This part closes the gap between the two rails of a mobile machine's welded base, and shelters the cables that cross below. The rails' inner faces are 370 mm apart; the rails are 70 mm high with 6 mm corner radii, and their tops are the datum. Lengthwise it fills the 522 mm between a leg and the pedestal, and its top has to be level with the rails. The cables stay at least 22 mm below the datum. Somebody may step on it, so allow 1000 N in the middle. It works in a dry hall and has to help keep the rails parallel. 100 are needed a year.

A flat plate would need ledges to rest on, and would leave the rails' sides untied. I fold 4 mm S235 into an upturned U, 370 wide and 522 long, with 40 mm flanges that lie against the rails' inner faces. The flanges give long seams to weld; the top is held level with the rails while it is tacked. The outer bend radius is 8 mm; beside the rails' rounded corners it leaves a natural groove for the bead.

With 1000 N in the middle of the 362 mm between flanges, and a strip 370 wide taking part, the stress is 90,500 / 987 = 92 MPa. The plate sags about 2.4 mm, and the cables lie at least 18 mm under it. One laser-cut blank and two bends make the part. All cut edges are broken 0.3, because hands and cables meet them.

The part in CadQuery (millimetres):

```python
"""Deck."""

import cadquery as cq

EDGE_BREAK = 0.3  # where a hand meets a piece that isn't tumbled: blanks and tube ends are brushed, turned rims chamfered
RAIL_W = 40
FRAME_HALF = 225
FRAME_INNER = FRAME_HALF - RAIL_W
DECK_T, DECK_DROP = 4, 40
PLINTH_REAR = -200
LEG_X = (-1923, -722)


def channel(half, drop, t, r, length):
    """An upturned U along x, its top on z = 0."""
    base = cq.Workplane("XY", origin=(0, 0, -drop))
    inside = (
        base.box(length, 2 * (half - t), drop - t, centered=(False, True, False))
        .edges("|X and >Z")
        .fillet(r)
    )
    return (
        base.box(length, 2 * half, drop, centered=(False, True, False))
        .edges("|X and >Z")
        .fillet(r + t)
        .cut(inside)
    )


deck = channel(FRAME_INNER, DECK_DROP, DECK_T, DECK_T, PLINTH_REAR - LEG_X[1])

# Breaks the cut edges of the sheet, on both faces of its wall
deck = (
    deck.edges("<X or >X or <Z")
    .filter(lambda edge: abs(edge.Length() - DECK_T) > 0.01)
    .chamfer(EDGE_BREAK)
)

result = deck
```
